Inside a sealed can, 18 bar magnets of 35 x 10 x 3 must sit evenly round a rotor, north and south in turn, as far out as they can. Your ring holds them and closes the magnetic circuit behind them.

It slides on a 316L carrier of 57 diameter, in a space 35.4 long. The carrier's front cheek has two opposite keyways, 4 wide, with a straight part 2 deep and flat floors 56.7 apart. A thin sleeve of 68.3 bore goes over the magnets. The magnets pass 10 Nm to the ring, which hands it to the keyways. The magnets, and the ring where it enters the keyways, are bedded in adhesive. Everything sees 250 °C in a bake, but no vacuum. Yearly need: 150.

The ring must carry flux, so it is 430, a magnetic stainless steel. That grows less than the 316L carrier, by 57 x 6e-6 x 230 = 0.08 mm in the bake. A bore of 57.1 leaves 0.1 of play for it.

It is turned, then 18 flats are milled right through, which needs no stops or corners. They lie 30.5 from the axis. A magnet's outer corner then reaches √(33.5² + 5²) = 33.87, and the sleeve begins at 34.15. Each flat is 10.8 wide for a 10 mm magnet. The ring is 1.95 thick at the middle of a flat, which is nearly all the room there is.

Two tabs, 3.95 wide and 2 long, reach into the keyways. They sit at corners between magnets, where the ring is thickest. Each bears with about 170 N on a side of 2 x 2.1 mm, or 40 MPa.

CAD program (FreeCAD, mm):

```python
"""Flux ring."""

import math

import FreeCAD as App
import Part
from FreeCAD import Vector

FIT = 0.05  # slip fits; it comes off the inner piece
POLES, MAGNET_L = 18, 35
INNER_SEAT_R = 30.5
FLUX_BORE = 57.1
SLEEVE_D = 69.3
FLUX_L = MAGNET_L + 0.4
KEY_W, KEY_L = 4, 2  # width of the carrier's keyways, length of the two tabs in them

# a flat under each magnet
corner_r = INNER_SEAT_R / math.cos(math.pi / POLES)
corners = [
    Vector(
        corner_r * math.cos(2 * math.pi * i / POLES),
        corner_r * math.sin(2 * math.pi * i / POLES),
        -KEY_L,
    )
    for i in range(POLES)
]
outline = Part.Face(Part.makePolygon(corners + corners[:1]))
flux_ring = outline.extrude(Vector(0, 0, KEY_L + FLUX_L))
flux_ring = flux_ring.cut(
    Part.makeCylinder(FLUX_BORE / 2, FLUX_L + KEY_L + 2, Vector(0, 0, -KEY_L - 1))
)

# clear the lower end on both sides of the tabs
tab_w = KEY_W - FIT
for y in (tab_w / 2, -tab_w / 2 - SLEEVE_D / 2):
    flux_ring = flux_ring.cut(
        Part.makeBox(SLEEVE_D, SLEEVE_D / 2, KEY_L, Vector(-SLEEVE_D / 2, y, -KEY_L))
    )

result = flux_ring.removeSplitter()
Part.show(result)
```
